Two of these face each other in one hard-anodised bore, 12.015 mm across, that runs 11.75 mm to each side of its middle and then opens in a short cone. We need 2,400 a year. Air at 0.5 MPa comes in through a 3 mm hole at the bore's middle and drives each one outward by 4.7 mm, with 56.5 N.

Each one pushes on the flat steel tail of a swinging jaw. On the bore's axis that flat is 13.5 mm from the middle with the jaw open, leaning 10°, and 18.0 mm when closed, leaning 1° the other way. Nothing else holds the piston in. It carries one 12 x 8 x 2 mm cup seal, lips toward the air, which must stay inside the bore over the whole stroke. The air must be able to get between the two when they are fully home.

Turned from 7075-T6 bar in one chucking, so that groove and skirt run true. The skirt is cut to 11.94 mm and grows to 11.965 mm with 25 µm of hard anodising, for 0.05 mm of play.

The outer end is a dome of 15 mm radius, because the tail tilts. At 10° it touches 15 × sin 10° = 2.6 mm off the axis, still well inside the 9 mm dome. The contact patch has a radius of about 0.22 mm, so the peak pressure is 1.5 × 56.5/(π × 0.22²) = 560 MPa, below the 800 MPa or so at which this alloy starts to yield under a ball.

The seal's groove, 8 mm at its floor and 2.4 mm wide, is near the inner end. With the jaw closed it still ends more than 2 mm inside the bore. A boss 5 mm across and 0.8 mm high keeps the two piston faces apart, so air reaches them. Overall length is 13.2 mm.

The model, in CadQuery:

```python
"""Piston, from its inner end at z = 0 outward to the dome.

With the jaw open, the inner end stands 0.09 mm from the bore's middle.
"""

from math import sqrt
import cadquery as cq

PISTON_D, PISTON_L, PISTON_CHAMFER = 11.94, 13.2, 0.3  # 11.965 once anodised: 0.05 of play in the coated bore
BOSS_D, BOSS_L = 5, 0.8
GROOVE_D, GROOVE_Z, GROOVE_W = 8, 2.1, 2.4
SKIRT_END, DOME_D, DOME_R = 11.7, 9, 15  # so flat a dome bears the thrust at 0.7 of its yield
DOME_Z = PISTON_L - DOME_R + sqrt(DOME_R**2 - DOME_D**2 / 4)

piston = (
    cq.Workplane("XY")
    .circle(BOSS_D / 2)
    .extrude(BOSS_L)
    .faces(">Z")
    .workplane()
    .circle(PISTON_D / 2)
    .extrude(SKIRT_END - BOSS_L)
    .edges(cq.selectors.RadiusNthSelector(-1))
    .chamfer(PISTON_CHAMFER)
)

dome = (
    cq.Workplane("XZ")
    .moveTo(0, PISTON_L)
    .lineTo(0, SKIRT_END)
    .lineTo(DOME_D / 2, SKIRT_END)
    .lineTo(DOME_D / 2, DOME_Z)
    .threePointArc(
        (DOME_D / 4, PISTON_L - DOME_R + sqrt(DOME_R**2 - DOME_D**2 / 16)),
        (0, PISTON_L),
    )
    .close()
    .revolve(360, (0, 0), (0, 1))
)

groove = (
    cq.Workplane("XY")
    .workplane(offset=GROOVE_Z)
    .circle(PISTON_D)
    .circle(GROOVE_D / 2)
    .extrude(GROOVE_W)
)

result = piston.union(dome).cut(groove)
```
